The underside of a fan's mounting flange is an open dish with mains wiring and a bearing in it. This cap closes it against chips; it need not seal.

Heights run from the mounting face into the dish. The face bolts flat to a machine, so nothing may stand out of it.

- Recess for the cap: 92 mm diameter, 1.8 deep.
- Four mounting bosses, 8.7 diameter, come through to the face on a 58 circle at 45°, 135° and so on.
- Two M4 tapped bosses at (0, ±36.5), their ends at height 7. Screw heads are 8 wide and 3.1 high.
- An earth screw behind the cap comes down to 2.2.
- A 7 mm lead leaves through the rim toward +x, at y = −6, axis at height 7.3. Its notch is open to the face and widens from 7 at the axis to 7.8 there; close it below the lead.

Surroundings reach 60 °C, with oil mist and live parts behind. 20,000 a year.

Between the mounting face and the earth screw there is only 2.2, so the cap is a flat disc 1.5 thick, lying from 0.3 to 1.8. It stays inside the face and clears the screw by 0.4. The diameter is 91.5, with 0.25 of play all round, and four 9.5 holes pass the mounting bosses.

Screw heads on a flat disc would stand out of the face. Two wells, 9 wide at the mouth, therefore sink them: the floors rest on the tapped bosses at height 7, and the heads end 2.4 inside the face.

A tongue 7 wide and 1.5 thick rises from the rim into the lead's notch. Its top is hollowed to the lead's radius and comes up to 3.8 under it.

Flame-retardant PBT suits a cover over live parts. Wells and tongue are drafted by 2° and the walls are even, so it moulds without slides.

CAD program (build123d, mm):

```python
"""Closing cap. Lies in the flange's rebate, over bearing and wiring. The mounting bosses stand through it, and a tongue shuts the lead's way."""

from build123d import *

DRAFT_CORE = 2
FLANGE_R = 47.5
DECK_Z = 11.5
MOUNT_CIRCLE_R = 29
SCREW_BOSS_D = 8.5
MOUNTS = PolarLocations(MOUNT_CIRCLE_R, 4, 45).locations
BOSS_Z = 7
LEAD_Y = -6
REBATE_R, REBATE_H, CAP_T, CAP_PLAY = 46, 1.8, 1.5, 0.25
CAP_SCREW_R, WELL_D, CAP_HOLE, TONGUE_H = 36.5, 9, 4.5, 5
LEAD_D = 7
BAND_D = 6  # bore of the clip that holds the lead up in the dish; it squeezes the lead a little
BAND_W = 10
BAND_T = 1.2
CAP_SCREWS = (0, CAP_SCREW_R), (0, -CAP_SCREW_R)
LEAD_Z = DECK_Z - BAND_T - BAND_D / 2
OUTWARD = (Align.MIN, Align.CENTER)


def screw_wells():
    """The room for the heads of the closing cap's screws."""
    with BuildPart() as wells:
        with BuildSketch(Plane.XY.offset(REBATE_H - CAP_T)):
            with Locations(*CAP_SCREWS):
                Circle(WELL_D / 2)
        extrude(amount=BOSS_Z - REBATE_H, taper=DRAFT_CORE)
    return wells.part


inside = Plane.XY.offset(REBATE_H)
with BuildPart() as cap:
    with BuildSketch(inside):
        Circle(REBATE_R - CAP_PLAY)
        with Locations(*MOUNTS):
            Circle(SCREW_BOSS_D / 2 + 2 * CAP_PLAY, mode=Mode.SUBTRACT)
    extrude(amount=-CAP_T)
    with BuildSketch(inside):
        with Locations(*CAP_SCREWS):
            Circle(WELL_D / 2 + CAP_T)
    extrude(amount=BOSS_Z - REBATE_H, taper=DRAFT_CORE)
    add(screw_wells(), mode=Mode.SUBTRACT)
    with Locations(*CAP_SCREWS):
        Hole(CAP_HOLE / 2)
    with BuildSketch(inside):
        with Locations((0, LEAD_Y)):
            Rectangle(FLANGE_R, LEAD_D, align=OUTWARD)
        Circle(REBATE_R - CAP_PLAY, mode=Mode.INTERSECT)
        Circle(REBATE_R - CAP_PLAY - CAP_T, mode=Mode.SUBTRACT)
    extrude(amount=TONGUE_H - REBATE_H, taper=DRAFT_CORE)
    with Locations((FLANGE_R, LEAD_Y, LEAD_Z)):
        Cylinder(LEAD_D / 2, 2 * BAND_W, rotation=(0, 90, 0), mode=Mode.SUBTRACT)

result = cap.part
```
